At each side of the stacker's mast foot, four members end flush in one upright plane, and something has to join them there. Heights are from the floor, depths from the fork face:

- mast rail: depth 50 to 164, from 65 high upward
- shoe to the support leg: depth 50 to 170, 35 to 65 high
- foot beam: depth 175 to 245, 82 to 182 high
- cross bar: depth 245 to 260, 90 to 170 high

The rail brings a forward bending moment of 5.5 kN m, which must reach the foot beam across the 11 mm gap between them. A 50 mm square corner post is welded to the outer face, at depth 72 to 122 and from 60 high. The drive frame's bulkhead bolts flat against the cross bar's back face and reaches out past the joint, so nothing may stand out behind depth 260. We build 400 a year. Paint follows welding.

All four members end in one plane, so a flat plate over their ends joins them with plain welds. It is laser-cut from 10 mm S355 and needs no bending.

Height settles the strength. Where the moment crosses from rail to foot beam, the plate is about 295 mm high: 5.5 kN m over 10 x 295²/6 mm³ is 38 MPa. A plate only as high as the 100 mm beam would see 330 MPa.

So the front part, as wide as the 114 mm rail, runs up 310 mm from the plate's lower edge, which lies 17 mm above the floor, and has a long seam on the rail. Behind the rail the edge slopes down to 180 mm at the back, 197 from the floor, which still covers the beam and the cross bar. The two upper corners of the slope have 10 mm radii. The plate is 210 mm deep, to the cross bar's back face, and is the same for both sides of the truck. The seam on that face is dressed flush for the bulkhead.

CAD program (FreeCAD, mm):

```python
"""Foot cheek. Origin at its lower front corner, in mid-thickness: at depth 50, 17 above the floor."""

import FreeCAD as App
import Part
from FreeCAD import Vector

MAST_Y = 107
RAIL_W = 114
MAST_FRONT = MAST_Y - RAIL_W / 2
BAR_Y = 245
BAR_T = 15
BACK = BAR_Y + BAR_T
CHEEK_T = 10

deep, web = BACK - MAST_FRONT, RAIL_W
corners = [(0, 0), (deep, 0), (deep, 180), (web, 310), (0, 310)]
points = [Vector(-CHEEK_T / 2, u, v) for u, v in corners]
outline = Part.makePolygon(points + points[:1])
cheek = Part.Face(outline).extrude(Vector(CHEEK_T, 0, 0))

# The two rear corners are rounded
rounded = [Vector(0, deep, 180), Vector(0, web, 310)]
edges = [e for e in cheek.Edges if any(e.CenterOfMass.distanceToPoint(c) < 0.01 for c in rounded)]

result = cheek.makeFillet(10, edges)
Part.show(result)
```
